- Carries a drone's battery into a bay from behind and closes the bay. Datum: centre of the bay's rear face at floor level, x forward, z up.
- Battery: 190 x 76 x 54 mm, 1.75 kg, soft case, lying from x = 27 to 217. It must not shift or be dented.
- Two plastic channels guide the tray: 97 mm between their walls, ledges at z = 5, lips above at z = 13.5.
- The bay is 72 mm high. Two M3 threads in its rear face, at y = ±54, z = 32, hold the closed tray; they are worked by hand.
- Two stiff leads, 8.2 mm thick, leave the battery at y = ±6.5, z = 28.5, run out to the rear and turn up.
- Crews pull the tray fully out, and may hold it level by its rear end alone.
- One per aircraft, 100 a year.

Floor, stops and door can all be one sheet, so I cut 1.5 mm 5052-H32 by laser and bend it; this alloy takes tight bends without cracking.

The hard case is a crew member holding the tray by its door. The battery's 17.2 N acts 123 mm away, 2.1 N m on a bend 88 mm wide: about 64 MPa, a third of yield. Side flanges, 8 mm high, stiffen the 96 mm floor and run under the channels' lips. They end short of the front, where the corners are cut back to find the channels.

A 44 mm wide stop stands at each end of the battery, 194 mm apart, which leaves room for foam and a little play. The rear one is bent up out of a floor window. Slots for two 20 mm straps hold the battery down, on a 1.5 mm foam sheet that keeps its soft case off the edges of the floor's windows.

The door has a 27 mm notch, open at the top, so the leads drop in from above. They are always live, so a rubber U edging, 1 mm thick, must cover the notch's edge; it leaves 25 mm for the leads' 21.2. Two 20 mm finger holes pull it, and two 5.6 mm holes take captive thumb screws.

The laser leaves every cut edge sharp, and fingers and straps pull on them. So all cut edges have a 0.3 mm chamfer, except at the two 5.6 mm holes: the thumb screws' ferrules clinch into the sheet there and need its full edge.

CAD program (FreeCAD, mm):

```python
"""Battery tray. A channel with a stop at each end of the pack; its back end is bent up as the door of the bay. Held out by the door, the pack bends the flanges with 36 MPa and the door's bend with 64. The origin is the aircraft's: the centre of the bay's rear face at floor level lies at x = -114, y = 0, z = 226"""

import math

import FreeCAD as App
import Part
from FreeCAD import Vector

ARM_Z = 312
PLATE = 1.5
GAP = 25  # between the aircraft's two main plates; the lower one, with its underside at LOWER_Z, roofs the bay
EDGE_BREAK = 0.3  # chamfer on the cut edges, for fingers and straps
LOWER_Z = ARM_Z - GAP / 2 - PLATE
WINDOW_R = 5
BAY_H = 72
FLOOR_Z = LOWER_Z - BAY_H
BAY_BACK = -114
BATTERY = (190, 76, 54)
BATTERY_X = 8
TRAY_T = 1.5
TRAY_Z = FLOOR_Z + 5
TRAY_WIDTH = 96
TRAY_NECK = 88
TRAY_FLANGE, TRAY_CORNER, TRAY_LEAD_IN = 8, 4, 8  # the flanges' height, and how far they end short of the door and of the front stop's bend
END_STOP = (44, 16)
STOP_PAD = (13, 44, 1.5)
END_STOP_PLAY = 0.5
STOP_REACH = BATTERY[0] / 2 + END_STOP_PLAY + STOP_PAD[2]
TRAY_FRONT, REAR_STOP_X = BATTERY_X + STOP_REACH + TRAY_T, BATTERY_X - STOP_REACH
DOOR_WIDTH = 122
DOOR_TOP = LOWER_Z - 1
DOOR_R = 3
DOOR_NOTCH = (27, 49)
DOOR_SCREW = (54, 258)
FERRULE_HOLE = 5.6
FINGER_AT = (31, 277)
FINGER_D = 20
TRAY_WINDOWS = [(-77, 0, 36, 64), (-21, 0, 44, 64), (29, 0, 44, 64), (83, 0, 24, 64)]  # the rear stop is bent up out of the first
STRAP_X, STRAP_W, STRAP_T, STRAP_SLOT_R = (-51, 61), 20, 1.2, 0.5


def both_sides(half):
    """A closed outline from its left half."""
    return [*half, *((x, -y) for x, y in reversed(half))]


def rounded_plate(size, centre, radius):
    """A box as thick as the sheet, with its corners rounded across the sheet."""
    box = Part.makeBox(*size, centre - Vector(*size) * 0.5)
    return box.makeFillet(radius, [e for e in box.Edges if abs(e.Length - TRAY_T) < 0.01])


TRAY_SLOTS = [(x, s * (BATTERY[1] / 2 + STRAP_T / 2), STRAP_W + 2, 2.4) for x in STRAP_X for s in (-1, 1)]
DOOR_WING_Z = TRAY_Z + 7


def bent_edge(corner, way, top, width):
    """A flange that stands up from the tray to that height. The middle of its outer face lies at corner, and the sheet that it is bent from runs off that way."""
    t = TRAY_T
    along = way.cross(Vector(0, 0, 1)) * width
    start = corner - along * 0.5

    def at(u, z):
        return start + way * u + Vector(0, 0, z)

    mid = math.sqrt(0.5)
    axis_z = TRAY_Z + 2 * t  # both faces of the bend share this axis, 2 * t in from the outer face
    foot = Part.makePolygon([at(2 * t, TRAY_Z), at(2.5 * t, TRAY_Z), at(2.5 * t, TRAY_Z + t), at(2 * t, TRAY_Z + t)])
    inner = Part.Arc(at(2 * t, TRAY_Z + t), at(2 * t - t * mid, axis_z - t * mid), at(t, axis_z)).toShape()
    wall = Part.makePolygon([at(t, axis_z), at(t, top), at(0, top), at(0, axis_z)])
    outer = Part.Arc(at(0, axis_z), at(2 * t - 2 * t * mid, axis_z - 2 * t * mid), at(2 * t, TRAY_Z)).toShape()
    return Part.Face(Part.Wire([*foot.Edges, inner, *wall.Edges, outer])).extrude(along)


FLANGE_X = (BAY_BACK + TRAY_CORNER, TRAY_FRONT - 2 * TRAY_T - TRAY_LEAD_IN)


def tray_floor():
    """What stays flat, up to the start of each bend. The front corners are cut back as a lead-in."""
    side, front = TRAY_WIDTH / 2 - 2 * TRAY_T, TRAY_FRONT - 2 * TRAY_T
    back, root = TRAY_WINDOWS[0][0] - TRAY_WINDOWS[0][2] / 2, REAR_STOP_X - 2 * TRAY_T
    points = both_sides([(front, END_STOP[0] / 2), (front - TRAY_T, END_STOP[0] / 2), (front - TRAY_T, side - TRAY_LEAD_IN), (FLANGE_X[1], side - 1), (FLANGE_X[1], side), (FLANGE_X[0], side),
                         (FLANGE_X[0], TRAY_NECK / 2), (BAY_BACK + TRAY_T, TRAY_NECK / 2)])
    outline = Part.makePolygon([Vector(x, y, TRAY_Z) for x, y in [*points, points[0]]])
    floor = Part.Face(outline).extrude(Vector(0, 0, TRAY_T))
    for cuts, radius in ((TRAY_WINDOWS, WINDOW_R), (TRAY_SLOTS, STRAP_SLOT_R)):
        for x, y, length, width in cuts:
            floor = floor.cut(rounded_plate((length, width, TRAY_T), Vector(x, y, TRAY_Z + TRAY_T / 2), radius))
    tongue = Part.makeBox(root - back + 1, END_STOP[0], TRAY_T, Vector(back - 1, -END_STOP[0] / 2, TRAY_Z))
    return floor.fuse(tongue).removeSplitter()


t, (notch_w, notch_h), (stop_w, stop_h) = TRAY_T, DOOR_NOTCH, END_STOP
bends = []
for s in (-1, 1):
    bends.append(bent_edge(Vector(sum(FLANGE_X) / 2, s * TRAY_WIDTH / 2, 0), Vector(0, -s, 0), TRAY_Z + TRAY_FLANGE, FLANGE_X[1] - FLANGE_X[0]))
for x in (TRAY_FRONT, REAR_STOP_X):
    bends.append(bent_edge(Vector(x, 0, 0), Vector(-1, 0, 0), TRAY_Z + stop_h, stop_w))
bends.append(bent_edge(Vector(BAY_BACK - t, 0, 0), Vector(1, 0, 0), DOOR_TOP, TRAY_NECK))
door = rounded_plate((t, DOOR_WIDTH, DOOR_TOP - DOOR_WING_Z), Vector(BAY_BACK - t / 2, 0, (DOOR_WING_Z + DOOR_TOP) / 2), DOOR_R)
part = tray_floor().multiFuse([*bends, door]).removeSplitter()

part = part.cut(rounded_plate((t, notch_w, 2 * notch_h), Vector(BAY_BACK - t / 2, 0, DOOR_TOP), WINDOW_R))
for s in (-1, 1):  # to pull it by
    part = part.cut(Part.makeCylinder(FINGER_D / 2, t, Vector(BAY_BACK - t, s * FINGER_AT[0], FINGER_AT[1]), Vector(1, 0, 0)))
part = part.removeSplitter()

# The straight edges of bends and round corners are smooth. An edge as long as the sheet is thick runs across it, or gets its chamfer from the bend that it leads into.
smooth = [e for f in part.Faces if isinstance(f.Surface, Part.Cylinder) for e in f.Edges if isinstance(e.Curve, Part.Line)]
part = part.makeChamfer(EDGE_BREAK, [e for e in part.Edges if abs(e.Length - t) > 0.01 and not any(e.isSame(other) for other in smooth)])

for s in (-1, 1):  # cut last: the ferrules clinch into the full edge of these holes
    part = part.cut(Part.makeCylinder(FERRULE_HOLE / 2, t, Vector(BAY_BACK - t, s * DOOR_SCREW[0], DOOR_SCREW[1]), Vector(1, 0, 0)))

result = part
Part.show(result)
```
